- Sits between the outer rings of two ball bearings in a robot's wrist, and keeps the whole bearing set from sliding out of its bore.
- Datum: rear face of the front bearing.
- Bearings: 35 × 55 × 10; the second begins at 46 mm. The rear one rests on a shoulder; nothing else holds the set forward.
- Bore around it: 55.02 mm, loaded from the front.
- An M6 set screw enters this bore radially, centred at 16 mm.
- Inside: a sleeve of 39 mm diameter turns with the shaft.
- Thrust from two bevel gears, about 0.7 kN rearward, passes through it.
- It cannot be seen or turned once inside. Greased. 1,200 a year.

The spacer has two jobs: to pass thrust between the outer rings, and to give the set screw something to hold. It is a plain ring turned from C45 tube, 46 mm long.

Outside it measures 54.9 mm, so it slides down the bore with 0.12 mm of play. Its 49 mm bore clears the turning sleeve by 5 mm all round, and its faces bear only on the outer rings.

The set screw enters a groove 6.5 mm wide, centred 16 mm from the front end. The groove runs right round, so the screw finds it however the spacer has turned during fitting. It leaves the 6 mm screw 0.25 mm at each side, 0.12 for the bearing and 0.13 for the places of hole and groove. The rear bearing's outer ring may be 0.12 mm under its nominal width, and the groove then sits that much further back. A groove of 6.2 mm would leave only 0.1 mm at each side, and the screw could wedge on the groove's front edge and push the set off its shoulder. The gears' thrust keeps the set back on its shoulder.

The groove's floor is 53 mm across, with 2 mm of wall under it. There the thrust gives 700 / 320 = 2 MPa.

The part in CadQuery (millimetres):

```python
"""Outer spacer. A set screw in its groove keeps the wrist's two drivers in mesh.

z runs rearward from the point where the bevel gears' axes meet; the front bearing's rear face lies at z = 56.
"""

import cadquery as cq

LEAD_IN = 0.5
SPACER_ENDS = (56, 102)  # between the two 6907 that carry both drivers' overhung mitres
OUTSIDE, BORE = 54.9, 49
LOCK_GROOVE, LOCK_SLOT, LOCK_AT = 53, 6.5, 72  # 0.25 at each side of the screw, since the rear bearing may be 0.12 narrow

start, end = SPACER_ENDS

spacer = (
    cq.Workplane("XY", origin=(0, 0, start))
    .circle(OUTSIDE / 2)
    .circle(BORE / 2)
    .extrude(end - start)
    .faces("<Z or >Z")
    .edges()
    .chamfer(LEAD_IN)
)

groove = (
    cq.Workplane("XY", origin=(0, 0, LOCK_AT - LOCK_SLOT / 2))
    .circle((OUTSIDE + 1) / 2)
    .circle(LOCK_GROOVE / 2)
    .extrude(LOCK_SLOT)
)

result = spacer.cut(groove)
```
